Each cup of a gripper head hangs on a vertical plunger whose M20 x 1.5 sleeve is gripped between a 24 mm hexagon nut below and a 27 mm round nut above. This arm carries the sleeve from a clamp block. With the sleeve's axis as datum, the block is 50 mm wide and 16 mm thick, from 28.5 to 44.5 mm away, and has two M6 threads in its underside, 20 mm apart and 36.5 mm from the axis. The cup pulls down with up to 170 N and must hang square to the block. Neighbouring cups may come as close as 80 mm between axes. The plants want 160 arms a year, for dry halls.

Squareness comes from a rebate: the top is cut 2 mm deep over the last 16 mm, so its step bears on the block's inner face and the screws need not locate anything. The arm is 50 x 65 x 12 mm, milled from 6061-T6 and anodised. Its width matches the block and leaves 30 mm between arms at the closest setting.

At the screws the pull makes 170 N x 36.5 mm = 6.2 N m. Counting only the 28 mm of width outside the counterbores, 10 mm thick, that is 13 MPa.

The M6 heads sit in counterbores 11 mm wide and 6.5 mm deep from below, so nothing stands out under the arm. The sleeve passes through a plain 20.1 mm hole, which leaves 15 mm of metal at the sides, and the two nuts clamp on the flat faces.

The part in CadQuery (millimetres):

```python
"""Holder."""

import cadquery as cq

CLEAR = {5: 5.5, 6: 6.6, 10: 11, 12: 13.5}  # clearance holes
EDGE = 0.5  # broken edges and lead-ins
BAR = 25
BAR_Y = 135
CLAMP = 50
BLOCK_T, REBATE = 16, 2
HOLDER_T, HOLDER_L, HOLDER_PITCH, HOLDER_BORE, SLEEVE_HOLE = 12, 65, 20, (11, 6.5), 20.1
ROW_Y = 78
REACH = BAR_Y - ROW_Y  # from the axis of the square bar that the block is clamped against to the plunger's
HOLDER_BACK = BAR / 2 - REACH
HOLDER_SCREWS = [(s * HOLDER_PITCH / 2, HOLDER_BACK + BLOCK_T / 2) for s in (-1, 1)]

# rebate that squares it to the block
rebate = cq.Workplane("XY", origin=(0, HOLDER_BACK, HOLDER_T - REBATE)).box(
    CLAMP, BLOCK_T, REBATE, centered=(True, False, False)
)

holder = (
    cq.Workplane("XY", origin=(0, HOLDER_BACK, 0))
    .box(CLAMP, HOLDER_L, HOLDER_T, centered=(True, False, False))
    .cut(rebate)
    .faces("<Z or >Z")
    .edges()
    .chamfer(EDGE)
)
holder = (
    holder.faces(">Z")
    .workplane(origin=(0, 0, 0))
    .hole(SLEEVE_HOLE)
    .edges("%CIRCLE")
    .chamfer(EDGE)
)
holder = (
    holder.faces("<Z")
    .workplane(origin=(0, 0, 0))
    .pushPoints([(x, -y) for x, y in HOLDER_SCREWS])  # y runs backwards seen from below
    .cboreHole(CLEAR[6], *HOLDER_BORE)
)

result = holder
```
